- The last link of a small robot arm: it joins the wrist's output to whatever tool the user bolts on. Heights count from the tool face.
- Tool side: ISO 9409-1-50-4-M6, so 63 mm across, recess 31.5, four M6 on a 50 circle, one 6 mm dowel hole on the same circle.
- Wrist side: an output spigot 60.9 across, from 31.5 to 40.3, with eight radial M3 threads at 35.3.
- The wrist housing's mouth, bore 70, begins at 38.8. A rubber ring and band, stretched on below it, need 7.65 of height.
- Inside: a round circuit board, 56 across, on two 2 mm spacers with M2.5 screws on a 49 circle, with solder pins beneath.
- An M8 x 1 panel socket points out sideways at 22.8.
- Loads: 8 N m of bending from the tool, 28 N m peak torque.
- 40 a year, indoors, splashes possible.

Everything but the holes, the socket's seat and one small pocket is round about one axis, so I turn the flange from 6061 bar from both sides and drill it afterwards.

The M6 holes set the inside. Threads 9.5 mm long need holes that end 13.0 mm deep, so the board's floor lies at 14.8 and 1.8 mm stays closed. Nearer the axis, inside the screws, the floor drops another 4 mm as a well for the board's underside, which leaves 4.8 mm over the tool's recess. One more 10 mm pocket clears the bus socket's pins.

The wall round the board is 8.5 mm thick. It takes the M8 thread, with a flat seat sunk into the outside for the socket's hexagon.

Toward the wrist a collar, 69 mm outside and 61 inside, slips over the spigot and reaches 1.5 mm into the housing. Eight countersunk screws pass through its 4 mm wall. At 28 N m each carries 28 / (8 × 0.0305) = 115 N. Ring and band then cover their heads.

The part in CadQuery (millimetres):

```python
"""Tool flange. Z counts from the wrist housing's mouth, toward the wrist; the tool face lies at -38.8."""

import cadquery as cq

LEAD = 0.5  # lead-in chamfer
EDGE = 0.3  # lead-in on small pieces
PITCH = {2.5: 0.45, 6: 1}
CLEARANCE = {3: 3.4}
SUNK_HEAD = 2.24  # ISO 10642, in diameters
SUNK = 0.2  # a countersunk head lies so far under a round face
TOOL_OFFSET = 82.3
COLLAR_TOP = 1.5  # a collar reaches so far into the next housing
COUPLING_SCREWS = 8


class Small:
    """Sizes that the three wrist joints share."""

    centre, gap = 43.5, 7.65
    collar_r, spigot_r = 34.5, 30.5
    screw = 3


TOOL_Z = Small.centre - TOOL_OFFSET  # the tool face, from wrist 3's mouth
TOOL_R, TOOL_FACE_R, TOOL_STEP, TOOL_BEVEL = 37.5, 31.5, 6.5, 2
TOOL_CIRCLE, TOOL_SCREW, TOOL_RECESS_R, TOOL_RECESS, TOOL_DOWEL = 25, 6, 15.75, 6, 6  # ISO 9409-1-50-4-M6
TOOL_ROOM_R, TOOL_BOARD_Z, TOOL_WELL_R, TOOL_WELL, TOOL_BOARD_CIRCLE = 29, -24, 21, 4, 24.5
TOOL_SOCKET_Z = -16
TOOL_SOCKET_R = 36
TOOL_BUS_Y = -14.3
DRILL_POINT = 0.3  # in diameters
TOOL_SOCKET_SEAT_R = 7
TOOL_SOCKET_THREAD = 8
TOOL_RELIEF_Y, TOOL_RELIEF_R = TOOL_BUS_Y - 9.2, 5  # under the pins of the bus socket


def hole_shape(d, depth, size, length):
    """A drilled hole, finished to its size over the length; it runs down from the origin."""
    points = [(0, 0), (size / 2, 0), (size / 2, -length), (d / 2, -length), (d / 2, -depth), (0, -depth - DRILL_POINT * d)]
    return cq.Workplane("XZ").polyline(points).close().revolve(360, (0, 0), (0, 1)).val()


def tapped(places, screw, length):
    hole = hole_shape(screw - PITCH[screw], length + 2 * PITCH[screw], screw, length)
    return places.eachpoint(lambda at: hole.moved(at), useLocalCoordinates=True)


def reamed(places, d, length):
    hole = hole_shape(d - 0.2, length + 0.6, d, length)
    return places.eachpoint(lambda at: hole.moved(at), useLocalCoordinates=True)


# the half section, as (radius, z) points
TOOL_SECTION = [
    (0, TOOL_Z + TOOL_RECESS),
    (TOOL_RECESS_R, TOOL_Z + TOOL_RECESS),
    (TOOL_RECESS_R, TOOL_Z + LEAD),
    (TOOL_RECESS_R + LEAD, TOOL_Z),
    (TOOL_FACE_R - LEAD, TOOL_Z),
    (TOOL_FACE_R, TOOL_Z + LEAD),
    (TOOL_FACE_R, TOOL_Z + TOOL_STEP),
    (TOOL_R - TOOL_BEVEL, TOOL_Z + TOOL_STEP),
    (TOOL_R, TOOL_Z + TOOL_STEP + TOOL_BEVEL),
    (TOOL_R, -Small.gap),
    # the collar, from its shoulder over the top to the floor of its bore
    (Small.collar_r, -Small.gap),
    (Small.collar_r, COLLAR_TOP - EDGE),
    (Small.collar_r - EDGE, COLLAR_TOP),
    (Small.spigot_r + EDGE, COLLAR_TOP),
    (Small.spigot_r, COLLAR_TOP - EDGE),
    (Small.spigot_r, -Small.gap),
    (TOOL_ROOM_R, -Small.gap),
    (TOOL_ROOM_R, TOOL_BOARD_Z),
    (TOOL_WELL_R, TOOL_BOARD_Z),
    (TOOL_WELL_R, TOOL_BOARD_Z - TOOL_WELL),
    (0, TOOL_BOARD_Z - TOOL_WELL),
]

flange = cq.Workplane("XZ").polyline(TOOL_SECTION).close().revolve(360, (0, 0), (0, 1))

# the socket's seat and thread, through the wall
socket = cq.Workplane("XZ", origin=(0, TOOL_SOCKET_R, TOOL_SOCKET_Z))
flange = flange.cut(socket.circle(TOOL_SOCKET_SEAT_R).extrude(-5))
flange = flange.cut(socket.circle(TOOL_SOCKET_THREAD / 2).extrude(TOOL_SOCKET_R - TOOL_ROOM_R + 2))

# under the pins of the bus socket
flange = flange.cut(
    cq.Workplane("XY", origin=(0, TOOL_RELIEF_Y, TOOL_BOARD_Z)).circle(TOOL_RELIEF_R).extrude(-TOOL_WELL)
)

# the tool's screws and dowel, and the board's screws
tool_face = cq.Workplane(cq.Plane(origin=(0, 0, TOOL_Z), xDir=(1, 0, 0), normal=(0, 0, -1)))
board_face = cq.Workplane("XY", origin=(0, 0, TOOL_BOARD_Z))
flange = flange.cut(tapped(tool_face.polarArray(TOOL_CIRCLE, 45, 360, 4), TOOL_SCREW, 9.5))
flange = flange.cut(reamed(tool_face.pushPoints([(0, -TOOL_CIRCLE)]), TOOL_DOWEL, 6))
flange = flange.cut(
    tapped(board_face.pushPoints([(TOOL_BOARD_CIRCLE, 0), (-TOOL_BOARD_CIRCLE, 0)]), 2.5, 5.5)
)

# countersunk coupling screws, round the collar
screw_z = -SUNK_HEAD * Small.screw / 2 - 0.1
screw_r = CLEARANCE[Small.screw] / 2
sink_r = SUNK_HEAD * Small.screw / 2 + SUNK
coupling_hole = (
    cq.Workplane("XZ", origin=(0, 0, screw_z))
    .moveTo(Small.spigot_r - 0.5, 0)
    .lineTo(Small.spigot_r - 0.5, screw_r)
    .lineTo(Small.collar_r - sink_r + screw_r, screw_r)
    .lineTo(Small.collar_r + 1, sink_r + 1)
    .lineTo(Small.collar_r + 1, 0)
    .close()
    .revolve(360, (0, 0), (1, 0))
)
for k in range(COUPLING_SCREWS):
    angle = (k + 0.5) * 360 / COUPLING_SCREWS
    flange = flange.cut(coupling_hole.rotate((0, 0, 0), (0, 0, 1), angle))

result = flange
```
